Sheet guards cover the lift chain inside a robot's mast. Four of these parts hold them off the mast's front wall.

- The wall is 3 mm steel, and the part is fixed to its inner face for good.
- The guard's back lies 62 mm from that face. It is held by an M6 screw, put in from the guard's side.
- The part stands on the mast's centreline, between the two runs of the chain. Their inner edges are 28 mm from the centreline on each side, and the chain may swing by 10 mm.
- A hand may push the guard sideways with 100 N at each fixing.
- The guards come off for chain service, so the thread will be used again.

800 are needed a year.

With 800 a year and only one feature, this should be little more than a sawn length of bar. It is 20 mm round S235, 62 long, with an M6 thread 12 deep in one end. The other end is welded to the mast's wall, and the post is coated together with the mast.

A solid post gives the screw a deep steel thread that survives repeated service, which thin sheet would not.

At 20 mm across, it leaves 18 mm to the chain on each side, or 8 when the chain swings. It also gives the guard a broad face to sit on. A sideways push of 100 N bends it by 100 x 62 = 6.2 N m at the weld. Over 785 mm³ that is 8 MPa, so the diameter is set by the seat and the weld and not by strength.

The part in CadQuery (millimetres):

```python
"""Guard post."""

import cadquery as cq

PITCH = {3: 0.5, 4: 0.7, 5: 0.8, 6: 1, 8: 1.25, 10: 1.5, 12: 1.75}  # ISO 261 coarse threads
MAST_X = (-30, 120)
MAST_T = 3
X_MAST_IN = MAST_X[0] + MAST_T
CHAIN_GUARD_X = 35


def tapped(d, depth, mouth):
    """A blind thread, with the tap drill's run-out and point."""
    core = round(d - PITCH[d] + 0.01, 1)
    floor = depth + 3 * PITCH[d]
    return (
        cq.Workplane("XZ", origin=mouth)
        .polyline([
            (0, 0),
            (d / 2, 0),
            (d / 2, -depth),
            (core / 2, -depth),
            (core / 2, -floor),
            (0, -floor - 0.3 * core),
        ])
        .close()
        .revolve(360, (0, 0), (0, 1))
    )


post = cq.Workplane("XY").circle(20 / 2).extrude(CHAIN_GUARD_X - X_MAST_IN)
post = post.cut(tapped(6, 12, (0, 0, CHAIN_GUARD_X - X_MAST_IN)))

result = post
```
